Three equal rails join the two uprights of a camera cage, one above the camera and two below it. The datum is the middle between the uprights, whose centres lie 102 mm to each side. The rails are bonded into 12.05 mm bores. The upper ones run from 84 to 110 mm on each side, the lower ones from 91 to 113 mm, but at one end of each lower rail only to 101 mm, and wider beyond. A sled with the camera slides on the lower pair to set the balance, and the crew must be able to find a noted position again within 5 mm. The worst load comes with the camera tilted to point straight down, in a 2 g bounce: about 120 N across each lower rail near its middle. Sag should stay below 0.5 mm. The rails work outdoors, and the yearly number is 180.

One length has to suit both kinds of clamp. At 216 mm the rail ends 108 mm from the middle, 2 mm inside the outer ends of the upper bores, and it still reaches 17 mm into each lower clamp.

Standard 12 x 1.5 mm tube in 6061 fits the bores and only needs sawing and marking. Between the lower clamps 182 mm are free. Treated as simply supported, the tube carries 120 x 182 / 4 = 5,460 N mm, about 47 MPa before the marks are counted, and sags 0.3 mm. The bonded ends make it stiffer than that.

For the balance scale, 23 shallow cuts stand 5 mm apart, from 55 mm on one side of the middle to 55 mm on the other. They are 0.25 and 0.5 mm deep in turn. On a round tube the deeper cut comes out longer, so every 10 mm shows as a long mark, the middle included. At least 1 mm of wall remains under them.

The part in build123d (millimetres):

```python
"""Cross tube."""

import math
from build123d import *

CROSS_TUBE, CROSS_TUBE_L, TICKS, TICK_PITCH = (12, 1.5), 216, 23, 5
CUT = Mode.SUBTRACT
STANDING = (Align.CENTER, Align.CENTER, Align.MIN)


def outline(points):
    """A face from its corners, (x, y) or (x, y, radius)."""
    corners = []
    for before, point, after in zip(points[-1:] + points[:-1], points, points[1:] + points[:1]):
        p = Vector(*point[:2])
        a, b = (Vector(*before[:2]) - p).normalized(), (Vector(*after[:2]) - p).normalized()
        half, r = math.radians(a.get_angle(b)) / 2, point[2] if len(point) > 2 else 0
        corners.append((p + a * (r / math.tan(half)), p + (a + b).normalized() * (r / math.sin(half) - r), p + b * (r / math.tan(half))) if r else (p,))
    edges = []
    for corner, after in zip(corners, corners[1:] + corners[:1]):
        if len(corner) == 3:
            edges.append(Edge.make_three_point_arc(*corner))
        if (after[0] - corner[-1]).length > 1e-6:
            edges.append(Edge.make_line(corner[-1], after[0]))
    face = Face(Wire(edges))
    return face if face.normal_at().Z > 0 else -face


def rect(x, y, r=0):
    return outline([(x[0], y[0], r), (x[1], y[0], r), (x[1], y[1], r), (x[0], y[1], r)])


def about(size, middle=0):
    return middle - size / 2, middle + size / 2


def slab(face, span, plane=Plane.XY, mode=Mode.ADD):
    """Extrudes a face between two heights over a plane. Plane.YZ runs along x, Plane.ZX along y."""
    extrude(plane.offset(span[0]) * face, amount=span[1] - span[0], dir=plane.z_dir, mode=mode)


def plain_tube(size, span):
    with Locations((0, 0, span[0])):
        Cylinder(size[0] / 2, span[1] - span[0], align=STANDING)
        Cylinder(size[0] / 2 - size[1], span[1] - span[0], align=STANDING, mode=CUT)


with BuildPart() as tube:
    plain_tube(CROSS_TUBE, about(CROSS_TUBE_L))
    for k in range(TICKS):  # the balance scale
        slab(rect((CROSS_TUBE[0] / 2 - (0.5 if k % 2 else 0.25), 7), about(10)), about(1, (k - TICKS // 2) * TICK_PITCH), mode=CUT)

result = tube.part
```
